A T-shaped radio antenna lies on each outer cheek of a quadcopter's nose and must survive being brushed against walls. This part keeps it there. Datum: the antenna's centre on the cheek face, x along the antenna.

- The antenna's hub is 7 x 3.6 mm and stands 5.4 mm off the cheek. Its cable goes straight into the cheek.
- From the hub a 1.4 mm rod runs out both ways along x, its axis 4.2 mm off the cheek.
- The cheek has a 1.7 mm pilot hole at y = 5.5, 6.5 mm deep, for a 2.2 x 9.5 mm tapping screw with a 4.2 mm head.
- A propeller passes close by: stay within 10 mm of the cheek.
- It must not screen the 2.4 GHz signal.
- 600 a year; dry weather and dust.

Metal would screen the antenna, so this is a small PA12 cap, printed in powder on its flat face.

A pocket of 7.4 x 4 mm takes the hub with 0.2 mm of play all round. It is 5.4 mm deep, so its roof meets the hub and traps it against the cheek. A 1.8 mm channel lets the rod out at both ends.

The screw seat lies 3 mm above the cheek. From there the 9.5 mm screw reaches 6.5 mm down, the full depth of the pilot hole. Its head sits in a 4.5 mm counterbore, with 1.25 mm of wall between that and the hub's pocket.

The cap stands 7 mm high, inside the 10 mm allowed. Its outer edges have a 2.4 mm radius, so it slides along a wall instead of catching.

The model, in build123d:

```python
"""Control antenna holder. Traps the T antenna against the cheek; the antenna lies along x."""

from build123d import *

UP = (Align.CENTER, Align.CENTER, Align.MIN)
RX_OUT = 4.2
RX_SCREW = 5.5
RX_SEAT = 3


def rounded(corners):
    """A face through corners (x, y, radius)."""
    with BuildSketch() as face:
        with BuildLine():
            FilletPolyline(*[c[:2] for c in corners], radius=[c[2] for c in corners], close=True)
        make_face()
    return face.sketch


def both_sides(corners):
    return corners + [(-x, y, r) for x, y, r in reversed(corners) if x]


with BuildPart() as holder:
    with BuildSketch():
        add(rounded(both_sides([(6.8, -4, 3.5), (6.8, 4, 4), (3.4, RX_SCREW + 3.5, 3)])))
    extrude(amount=RX_OUT + 2.8)
    fillet(holder.edges().group_by(Axis.Z)[-1], 2.4)
    Box(7.4, 4, RX_OUT + 1.2, align=UP, mode=Mode.SUBTRACT)
    Box(20, 1.8, RX_OUT + 0.9, align=UP, mode=Mode.SUBTRACT)
    with Locations((0, RX_SCREW, RX_OUT + 2.8)):
        CounterBoreHole(1.2, 2.25, RX_OUT + 2.8 - RX_SEAT)

result = holder.part
```
